This piece joins a bought 60 mm wheel to a gearmotor's shaft. Datum: the wheel's inner face, on its axis; distances run toward the motor.

The wheel has a 12.1 mm bore and three holes for M3 bolts on a 23 mm circle. Its inner face is flat out to 32 mm diameter. The bolts come from outside and stand 8 mm proud of that face. They take lock nuts, 4 mm high and 5.5 across flats.

The shaft is 3.98 mm in diameter, with a flat 1.5 mm from its axis, and ends 0.4 mm inside the wheel. The rover's side wall is 13 mm away.

Stall torque is 0.55 N m, and the wheel carries 13 N at 16 mm beyond the datum, with 10 N sideways at the floor. It should run true, and come off with a hex key without opening the rover. 120 a year, for dry indoor use.

A wheel runs true only if bore, pilot and seat share one axis, so this is a turned piece. In aluminium 6061-T6, all three are cut in one chucking.

An 11.9 mm pilot, 4 mm long, centres the wheel, and a 30 mm flange seats on its flat face. With a 3 mm flange and a 4 mm nut, the bolts show 1 mm of thread. The boss brings the hub to 12 mm behind the seat, 1 mm short of the side wall, and with the shaft's end that gives 12.4 mm of grip on a 4 mm bore.

The torque goes through one M4 set screw on the shaft's flat. The flat is 1.31 mm to either side of its middle, but the screw's flat point, 2.5 mm across, bears only out to 1.25 mm, so stall presses with 550 / 1.25 = 440 N, which 4.5 mm of thread in aluminium holds easily. The 14 mm boss hides a 5 mm screw completely. It lies 7.5 mm behind the seat, where a key reaches it between wheel and wall, and midway between two bolts.

The model, in OpenSCAD:

```openscad
// Wheel hub. For a 4 mm D shaft; the flange seats on z = 0, and the motor lies toward -z.

$fn = 96;

WHEEL_PCD = 23;
WHEEL_BOLTS = 3;
WHEEL_BOLT_HOLE = 3.2;
HUB_BOSS_D = 14;
HUB_BOSS_L = 9;
HUB_FLANGE_D = 30;
HUB_FLANGE_T = 3;
HUB_PILOT_D = 11.9;
HUB_PILOT_L = 4;
HUB_BORE = 4;
HUB_SET_AT = 4.5;
HUB_SET_TURN = 60;
SET_SCREW_D = 4;
HUB_L = HUB_BOSS_L + HUB_FLANGE_T;
EDGE_BREAK = 0.4;
eps = 0.01;

bore = HUB_BORE / 2;
boss = HUB_BOSS_D / 2;
flange = HUB_FLANGE_D / 2;
pilot = HUB_PILOT_D / 2;
c = EDGE_BREAK;

module body() {
    rotate_extrude()
        polygon([
            [bore + c, -HUB_L], [boss - c, -HUB_L], [boss, c - HUB_L],
            [boss, -HUB_FLANGE_T], [flange - c, -HUB_FLANGE_T], [flange, c - HUB_FLANGE_T],
            [flange, -c], [flange - c, 0], [pilot, 0],
            [pilot, HUB_PILOT_L - c], [pilot - c, HUB_PILOT_L],
            [bore, HUB_PILOT_L], [bore, c - HUB_L]
        ]);
}

module wheel_holes() {
    for (k = [0 : WHEEL_BOLTS - 1])
        rotate(k * 360 / WHEEL_BOLTS)
            translate([WHEEL_PCD / 2, 0, -HUB_FLANGE_T - eps])
                cylinder(d = WHEEL_BOLT_HOLE, h = HUB_FLANGE_T + 2 * eps);
}

// M4, from the shaft axis out through one side of the boss
module set_screw_hole() {
    translate([0, 0, HUB_SET_AT - HUB_L])
        rotate([0, 90, HUB_SET_TURN])
            rotate(180 / $fn)  // facets, not corners, face the bore wall
                cylinder(d = SET_SCREW_D, h = boss + eps);
}

difference() {
    body();
    wheel_holes();
    set_screw_hole();
}
```
